On earth leakage, a solenoid in a household breaker pulls a pivoted plastic link, and the link trips the poles. The armature is the solenoid's moving part and has to draw the link along.

Distances are along the axis from the outer face of the solenoid's steel frame.

Outside the frame:
- Link: a fork from 7.2 to 8.6 mm, with a slot 5.5 mm wide, its middle 0.2 mm off the armature's axis. The armature pulls on its far side.
- Case stop: at 10.1 mm, behind the armature.
- Return spring: between frame and link, 6 mm inside diameter.

Inside:
- Frame hole 5.1 mm; bobbin bore 4.8 mm, which guides the armature.
- Fixed core: rim at 9 mm, with a 45° conical hollow 4.5 mm wide at the mouth, 1.5 mm wide at the bottom and 1.5 mm deep.

Stroke is 2.6 mm, with an estimated pull of 19 N at the mains crest. We need 500,000 a year.

A headed pin does the whole job: the shank is the magnet's moving iron and the head pulls the link. Cold heading forms it in one piece from soft C10C wire, which is easily magnetised. Zinc plating keeps rust from making it stick.

The 4.5 mm shank has 0.15 mm a side in the bobbin and passes through the link's slot. From under the head to the shoulder it is 15 mm long: 8.6 + 9 mm between fork and core, less the 2.6 mm stroke.

The nose is a 45° cone, 1.5 mm long, that fits the core's hollow. Across its flank the gap is 2.6 x sin 45° = 1.8 mm, so the armature starts with more pull than a flat end would have.

The 7.6 mm head overlaps the slot's edges by at least 0.8 mm when centred. It is 1.3 mm thick, which leaves 0.2 mm to the case stop, so the armature can't slip out of its coil.

The model, in build123d:

```python
"""Armature. z = 0 is the underside of the head, 8.6 mm outside the frame's outer face at rest; +z runs into the coil."""

from build123d import *

PRESS = 0.015
PIN_D = 2
STUD_L, STUD_HEAD, STUD_HEAD_H = 6, 3.2, 1.9
TUBE_BORE = 4.2
TUBE_SEAT = 4.5
TUBE_Z = (35.6, 53.65)
TUBE_FLOOR = 1.2
PLUNGER_L = 7.6
STROKE = 3.7
CORE_FLANGE = (7, 0.9)
CORE_BORE = 2.5
STRIKER_D = 1.5
PLUNGER_BORE = (2.4, 3)
TRIP_PAD = (-43.5, -42.1)
BOBBIN_Y = -33.7
BOBBIN_L = 14
ARMATURE_D = 4.5
ARMATURE_L = 15
ARMATURE_HEAD = (7.6, 1.3)
ARMATURE_STROKE = 2.6
CONE = 1.5
BOBBIN_BORE = ARMATURE_D + 0.3
FRAME_T = 1.21
FRAME_Y = (BOBBIN_Y - FRAME_T, BOBBIN_Y + BOBBIN_L + FRAME_T + 0.1)
POLE_L = FRAME_Y[1] - TRIP_PAD[0] - ARMATURE_L - ARMATURE_STROKE
PLUNGER_Z = TUBE_Z[0] + TUBE_FLOOR
CORE_Z = PLUNGER_Z + PLUNGER_L + STROKE


def shape(points):
    with BuildSketch(mode=Mode.PRIVATE) as sketch:
        with BuildLine():
            Polyline(points, close=True)
        make_face()
    return sketch.sketch


CORE_L = TUBE_Z[1] - CORE_Z
ROUNDS = {
    "stud": [(0, -STUD_HEAD_H), (STUD_HEAD / 2, -STUD_HEAD_H), (STUD_HEAD / 2, 0), (PIN_D / 2, 0), (PIN_D / 2, STUD_L - 0.3), (PIN_D / 2 - 0.2, STUD_L), (0, STUD_L)],
    "plunger": [(0, 0), (TUBE_BORE / 2 - 0.1, 0), (TUBE_BORE / 2 - 0.1, PLUNGER_L), (PLUNGER_BORE[0] / 2, PLUNGER_L),
                (PLUNGER_BORE[0] / 2, PLUNGER_L - PLUNGER_BORE[1]), (0, PLUNGER_L - PLUNGER_BORE[1])],
    "core": [(CORE_BORE / 2, 0), (TUBE_BORE / 2, 0), (TUBE_BORE / 2, CORE_L - 3), (TUBE_SEAT / 2 + PRESS, CORE_L - 2.7),
             (TUBE_SEAT / 2 + PRESS, CORE_L), (CORE_FLANGE[0] / 2, CORE_L), (CORE_FLANGE[0] / 2, CORE_L + CORE_FLANGE[1]),
             (STRIKER_D / 2 + 0.1, CORE_L + CORE_FLANGE[1]), (STRIKER_D / 2 + 0.1, CORE_L - 1.4), (CORE_BORE / 2, CORE_L - 1.4)],
    "armature": [(0, -ARMATURE_HEAD[1]), (ARMATURE_HEAD[0] / 2, -ARMATURE_HEAD[1]), (ARMATURE_HEAD[0] / 2, 0), (ARMATURE_D / 2, 0), (ARMATURE_D / 2, ARMATURE_L),
                 (ARMATURE_D / 2 - CONE, ARMATURE_L + CONE), (0, ARMATURE_L + CONE)],
    "trip core": [(0, -1.3), (3.3, -1.3), (3.3, 0), (BOBBIN_BORE / 2 + PRESS, 0), (BOBBIN_BORE / 2 + PRESS, 4), (BOBBIN_BORE / 2 - 0.05, 4.3),
                  (BOBBIN_BORE / 2 - 0.05, POLE_L), (ARMATURE_D / 2, POLE_L), (ARMATURE_D / 2 - CONE, POLE_L - CONE), (0, POLE_L - CONE)],
}
profile = ROUNDS["armature"]
axis = Axis.Z

with BuildPart() as piece:
    with BuildSketch(Plane.XZ):
        add(shape(profile))
    revolve(axis=axis)

result = piece.part
```
